- Left half of a toy dinosaur's neck. It joins head to torso and carries the handle tube.
- Datum: tube axis on the seam plane; x rearward, z up, mm.
- Tube: 16 diameter, square to the seam, with a 4 x 24 cross pin lying fore and aft in the seam. The handles start 38 from the seam.
- Torso: its socket's lower edge runs from (0, −142) to (62, −96) and has room to 27 from the seam. Posts of 8.3 diameter cross it at (7, −123) and (44, −94).
- Head: posts of 8.2 at (−53, −18) and (−21, 41).
- Other half of the neck: screws 2.9 x 13 at (−37, −64) and (−31, 0), and 4.2 x 19 at (29, −48). Its sockets for the first two are 10 across and meet this half's bosses 10 from the seam; the third meets at the seam.
- A flat 8-way cable plug, about 18 x 6, passes from torso to head. It needs a 20 mm round way through the wall at each end.
- Loads: 90 N down at x −244; separately, 90 N rearward on a handle, 148 from the seam.
- Knocks at −10 °C.
- 30,000 a year.

The neck has to hold two posts at each end and a tube across the middle. I mould it in impact-grade PP with 2.5 mm walls, pulled square to the seam.

The downward load sets the lower end: 90/2 + 90 × 269.5/47 = 561 N at most on a torso post, half of it on this side. That gives 281/(8.3 × 2.5) = 14 MPa at its hole. The posts pass through the wall with about 0.4 mm of play, so the neck needs no screws of its own to the torso or head.

The tube runs in a sleeve with walls of 2.2 to 2.9 mm. Its bore is 16.15 mm at the outer mouth and widens toward the seam for draft, so the tube bears at the mouth, where the lever is best. There it presses with 90 × 186/76 = 220 N. A half-round groove in the seam traps the cross pin.

Three bosses take screws from the other half. Half-round 20 mm channels let the plug through at both ends. Between them it goes edge-on, past the cross pin's end and the front boss's socket, which leave 31 − 12 − 5 = 14 mm.

The model, in build123d:

```python
"""Neck left, lying on its seam: x rearward, y up, z outward from the seam.
The tube's axis is at (259, 404) here, so the brief's (x, z) is (x - 259, y - 404)."""

import math
from collections import namedtuple
from functools import cache
from itertools import combinations
from build123d import *

WALL = 2.5
DRAFT, EDGE, PLAY = 2.5, 1.2, 0.3
Screw = namedtuple("Screw", "d length pilot boss well floor clear")
BIG, SMALL = Screw(4.2, 19, 3.2, 8.0, 9.0, 3.0, 4.6), Screw(2.9, 13, 2.2, 5.8, 6.4, 2.0, 3.3)
Fix = namedtuple("Fix", "at screw meet tab", defaults=(0, 0))
CREST_PIN = (112, 488)
TAB, TAB_OFF = 3, 9  # for screws in the head that clamp a tab; the neck has none
UPPER_TAB, LOWER_TAB = ((34, 456), (86, 460)), ((92, 363), (128, 379))
NECK_PINS = ((206, 386), (238, 445))
CREST_FIX = Fix(CREST_PIN, SMALL, 19)
SKULL_FIXES = (*(Fix(at, SMALL, TAB_OFF, TAB) for at in UPPER_TAB + LOWER_TAB), CREST_FIX, Fix((176, 527), BIG), Fix((222, 503), BIG), Fix(NECK_PINS[0], BIG, 20), Fix(NECK_PINS[1], BIG, 12.5))
NECK = dict(
    lower=((234, 281, 26), (247, 292, 38), (291, 330, 38), (318, 354, 14), (291, 396, 14), (262, 373, 38), (223, 343, 38), (209, 332, 26)),
    plate=((210, 367, 41), (241, 315, 41), (276, 338, 41), (250, 382, 41)),
    upper_fin=((250, 444, 7), (288, 441, 4.5), (299, 433, 4.5), (282, 400, 7), (272, 397, 8), (260, 418, 11)),
    lower_fin=((284, 390, 7), (318, 391, 4.5), (327, 383, 4.5), (309, 354, 7), (294, 370, 11)),
)
NECK_TOP = ((214, 324, 25), (228, 336, 36), (266, 367, 35), (271, 360, 33), (295, 381, 11), (288, 393, 11), (247, 460, 10), (232, 462, 20), (224, 440, 30), (194, 394, 33), (186, 378, 25))
NECK_SPIGOT = ((259, 262, 20), (268, 269, 27), (306, 296, 27), (321, 308, 12), (297, 350, 12), (281, 338, 27), (247, 310, 27), (238, 302, 20))
NECK_STUDS = (((233, 367), 19), ((256, 337), 22))
NECK_EYELET = (260, 321)
THROAT = ((231, 286), (195, 360))
THROAT_RIBS = (*[38.8] * 6, None, *[35.8] * 3, 0)  # from below: how far each wraps round the neck's side; one is left out where the two blocks meet
COLLAR_PINS = ((266, 281), (303, 310))
NECK_WAYS, WAY_D = (((294, 278), (282, 296)), ((224, 422), (202, 434))), 20  # the head's plug passes through them
NECK_FIXES = (Fix((222, 340), SMALL, 10), Fix((288, 356), BIG), Fix((228, 404), SMALL, 10))
GRIP_AT = (259, 404)
GRIP_ROOT = 38
TUBE_D = 16
CROSS_PIN_D = 4
CROSS_PIN = 24
TORSO_FIXES = (*(Fix(at, BIG, 12) for at in COLLAR_PINS), Fix((262, 224), BIG, 14), Fix((322, 175), BIG, 10), Fix((395, 156), BIG, 10), Fix((546, 153), BIG, 4),
               Fix((588, 161), BIG, 8), Fix((563, 268), BIG, 16), Fix((455, 262), BIG, 26), Fix((362, 313), BIG, 10))
CUT = Mode.SUBTRACT
FLOOR, SKY, FAR = -7, 400, 1500


def tan(angle):
    return math.tan(math.radians(angle))


def polar(radius, angle, about=(0, 0)):
    return about[0] + radius * math.cos(math.radians(angle)), about[1] + radius * math.sin(math.radians(angle))


def dot(a, b):
    return a[0] * b[0] + a[1] * b[1] + a[2] * b[2]


def minus(a, b):
    return a[0] - b[0], a[1] - b[1], a[2] - b[2]


def cross(a, b):
    return a[1] * b[2] - a[2] * b[1], a[2] * b[0] - a[0] * b[2], a[0] * b[1] - a[1] * b[0]


def unit(a):
    length = math.sqrt(dot(a, a))
    return a[0] / length, a[1] / length, a[2] / length


def solid_of(loops):
    solid = Solid(Shell([Face(Wire.make_polygon(loop)) for loop in loops]))
    return solid if solid.volume > 0 else Solid(solid.wrapped.Complemented())


def trimmed(planes):
    """The face that is left of each plane (normal, distance) when all the others have trimmed it."""
    loops = {}
    for n, d in planes:
        u = unit(cross(n, (1, 0, 0) if abs(n[0]) < 0.8 else (0, 1, 0)))
        v = cross(n, u)
        loop = [tuple(n[k] * d + 2 * FAR * (a * u[k] + b * v[k]) for k in range(3)) for a, b in ((1, 1), (-1, 1), (-1, -1), (1, -1))]
        for m, e in planes:
            if (m, e) != (n, d):
                kept = []
                for p, q in zip(loop, loop[1:] + loop[:1]):
                    s, t = dot(m, p) - e, dot(m, q) - e
                    kept += [p] * (s <= 0)
                    if s * t < 0:
                        kept.append(tuple(a + (b - a) * s / (s - t) for a, b in zip(p, q)))
                loop = kept
        loop = [p for p, q in zip(loop, loop[1:] + loop[:1]) if math.dist(p, q) > 1e-7]
        if len(loop) > 2:
            loops[n, d] = loop
    return loops


@cache
def facet_planes(corners, draft):
    """The facets that span the corners, and drafted sides that fall from their outline."""
    normals = []
    for a, b, c in combinations(corners, 3):
        n = cross(minus(b, a), minus(c, a))
        if abs(n[2]) > 1e-6:
            n = unit(n if n[2] > 0 else (-n[0], -n[1], -n[2]))
            if n[2] > 1.5 * tan(draft) and all(dot(n, minus(p, a)) < 1e-6 for p in corners):
                normals.append((-math.sqrt(dot(*[cross(minus(b, a), minus(c, a))] * 2)), n))
    normals = [n for _, n in sorted(normals)]
    for a, b in combinations(corners, 2):
        for way in (1, -1) * (a[:2] != b[:2]):
            out = unit((way * (b[1] - a[1]), way * (a[0] - b[0]), 0))
            if all(dot(out, minus(p, a)) < 1e-6 for p in corners):
                normals.append(unit((out[0], out[1], tan(draft))))
    kept = []
    for n in normals:
        if all(dot(n, m) < math.cos(math.radians(4)) for m in kept):
            kept.append(n)
    return [(n, max(dot(n, p) for p in corners)) for n in kept]


def facets(corners, wall=0, edge=EDGE, draft=DRAFT, floor=FLOOR):
    """An armour block: flat facets over its corners, drafted sides down to the floor, and its outer edges broken."""
    planes = [(n, d - wall) for n, d in facet_planes(tuple(corners), draft)]
    base = [((0, 0, -1), -floor)]
    if edge and wall <= 0:
        loops = trimmed(planes + base)
        for a, b in combinations([p for p in planes if p in loops], 2):
            shared = [p for p in loops[a] if abs(dot(b[0], p) - b[1]) < 1e-6]
            if len(shared) == 2 and math.dist(*shared) > 4 * edge and dot(a[0], b[0]) < math.cos(math.radians(24)):
                n = unit(tuple(u + v for u, v in zip(a[0], b[0])))
                planes.append((n, dot(n, shared[0]) - edge * math.sqrt(1 - dot(n, a[0]) ** 2)))
    return solid_of(trimmed(planes + base).values())


def post(at, d, z0, z1, draft=0):
    """A round boss, pin or hole, d across at z0; with draft it narrows toward z1."""
    plane = Plane((*at, z0), (1, 0, 0), (0, 0, 1 if z1 > z0 else -1))
    length = abs(z1 - z0)
    return Solid.make_cone(d / 2, d / 2 - length * tan(draft), length, plane) if draft else Solid.make_cylinder(d / 2, length, plane)


def rod(a, b, d, draft=0):
    """The same between any two points; one that lies in a seam stands a hair proud of it."""
    way = Vector(b) - Vector(a)
    plane = Plane(Vector(a) + Vector(0, 0, 0.02 * (a[2] == b[2] == 0)), way.cross(Vector(0.3, 0.5, 0.8)), way)
    return Solid.make_cone(d / 2, d / 2 - way.length * tan(draft), way.length, plane) if draft else Solid.make_cylinder(d / 2, way.length, plane)


def stud(at, d, z, high, deep=12):
    """A domed rivet head, d across and `high` above z, on a stalk that reaches `deep` down."""
    r = d / 2
    edges = [Edge.make_three_point_arc((0, 0, z + high), (r * 0.7, 0, z + high * 0.66), (r, 0, z)), *Wire.make_polygon([(r, 0, z), (r + deep * tan(3), 0, z - deep), (0, 0, z - deep), (0, 0, z + high)], close=False).edges()]
    return Pos(*at) * Solid.revolve(Face(Wire(edges)), 360, Axis.Z)


def level(z=0):
    """The core's side of a flat parting."""
    return Solid.make_box(2 * FAR, 2 * FAR, SKY, Plane((-FAR, -FAR, z - SKY)))


def height(shape, at):
    """How high a shape is over a point."""
    return max(p.Z for p, _ in shape.find_intersection_points(Axis((*at, 0), (0, 0, 1))))


Form = namedtuple("Form", "skin room below holes tongues slides", defaults=((), (), ()))


def screw_boss(room, at, screw, end):
    """A boss that reaches from the wall to `end`, and its pilot hole."""
    roof = min(height(room, polar(screw.pilot / 2, a, at)) for a in (10, 130, 250))
    return post(at, screw.boss, end, roof + 25, -0.6), post(at, screw.pilot + 0.1, end - 1, min(roof, end + 10.5 * screw.pilot), 0.55)


def seam(room, fixes, left):
    """The screws across a seam: bosses with pilot holes in the left half; in the right one, wells with a socket that locates each boss.
    Gives what stands in the room, what the core bores, what the cavity bores, and what reaches past the seam."""
    stands, bores, holes, tongues = [], [], [], []
    for at, screw, meet, tab in fixes:
        if left:
            boss, pilot = screw_boss(room, at, screw, meet + tab / 2)
            stands.append(boss)
            bores.append(pilot)
        else:
            end, outside = tab / 2 - meet, screw.well + 3.4
            stands.append(post(at, outside, end, 90, -0.6))
            holes += [post(at, screw.well, end + screw.floor, 95, -0.6), post(at, screw.clear, end - 0.5, end + screw.floor + 1)]
            if not tab:
                tongues.append(post(at, outside - 3 * tan(0.6), end - 1.5, 0.5, -0.6) - post(at, screw.boss + 0.5, end, end - 2))
            elif end < 0:
                tongues.append(post(at, outside, end, 0.5, -0.6))
    return stands, bores, holes, tongues


def pin_hole(fix, left, z):
    """How wide a hole must be for the boss or the well of that screw to pass at z."""
    return (fix.screw.boss + 2 * (z - fix.meet) * tan(0.6) if left else fix.screw.well + 3.4 + 2 * (z + fix.meet) * tan(0.6)) + PLAY


def throat_rib(at, wrap):
    (x0, z0), (x1, z1) = THROAT
    bar = facets([(way * 2.7, y, z) for way in (1, -1) for y, z in ((1.9, 23), (-0.6, 27.5), (-16, wrap) if wrap else (-2.2, 28))], edge=0.7, draft=1)
    return Pos(*at) * Rot(0, 0, math.degrees(math.atan2(z1 - z0, x1 - x0))) * bar


@cache
def neck_shape(wall):
    with BuildPart() as shape:
        add([facets(corners, wall) for corners in (*NECK.values(), NECK_TOP, NECK_SPIGOT)])
        add(post(GRIP_AT, 37 - 2 * wall, GRIP_ROOT - wall, FLOOR, -DRAFT))
        add([stud(at, d - 2 * wall, 41.5 - wall * 1.2, d * 0.34) for at, d in NECK_STUDS])
        if not wall:
            (x0, z0), (x1, z1), steps = *THROAT, len(THROAT_RIBS) - 1
            add([throat_rib((x0 + (x1 - x0) * k / steps, z0 + (z1 - z0) * k / steps), wrap) for k, wrap in enumerate(THROAT_RIBS) if wrap is not None])
            add(post(NECK_EYELET, 11, 42.2, 37, -8))
            add(post(NECK_EYELET, 7, 40.8, 44) - post(NECK_EYELET, 3.6, 40, 45), mode=CUT)
    return shape.part


@cache
def neck_form(left):
    inside, (x, z) = neck_shape(WALL), GRIP_AT
    stands, bores, holes, tongues = seam(inside, NECK_FIXES, left)
    with BuildPart() as room:
        add(inside)
        add(stands + [post(GRIP_AT, TUBE_D + 5, FLOOR - 1, 50, -0.6)], mode=CUT)  # sleeve for the tube
        add(bores + [rod((x - CROSS_PIN / 2 - 0.2, z, 0), (x + CROSS_PIN / 2 + 0.2, z, 0), CROSS_PIN_D + 0.2), post(GRIP_AT, TUBE_D + 0.15, GRIP_ROOT + 1, FLOOR, -0.5)])
        add([rod((*a, 0), (*b, 0), WAY_D) for a, b in NECK_WAYS])  # ways for the harness
    pins = [fix for fix in SKULL_FIXES + TORSO_FIXES if fix.at in NECK_PINS + COLLAR_PINS]
    holes += [post(fix.at, pin_hole(fix, left, 30), 5, 60, -0.1) - inside for fix in pins]
    return Form(neck_shape(0), room.part, level(), holes, tongues)


form = neck_form(True)
mirrored = None

with BuildPart() as piece:
    add(form.skin)
    add([form.below], mode=CUT)
    if form.room:
        add(form.room, mode=CUT)
    if form.tongues:
        add(list(form.tongues))
    if form.holes or form.slides:
        add([*form.holes, *(core for core, _ in form.slides)], mode=CUT)
    if mirrored:
        mirror(about=mirrored, mode=Mode.REPLACE)

result = piece.part
```
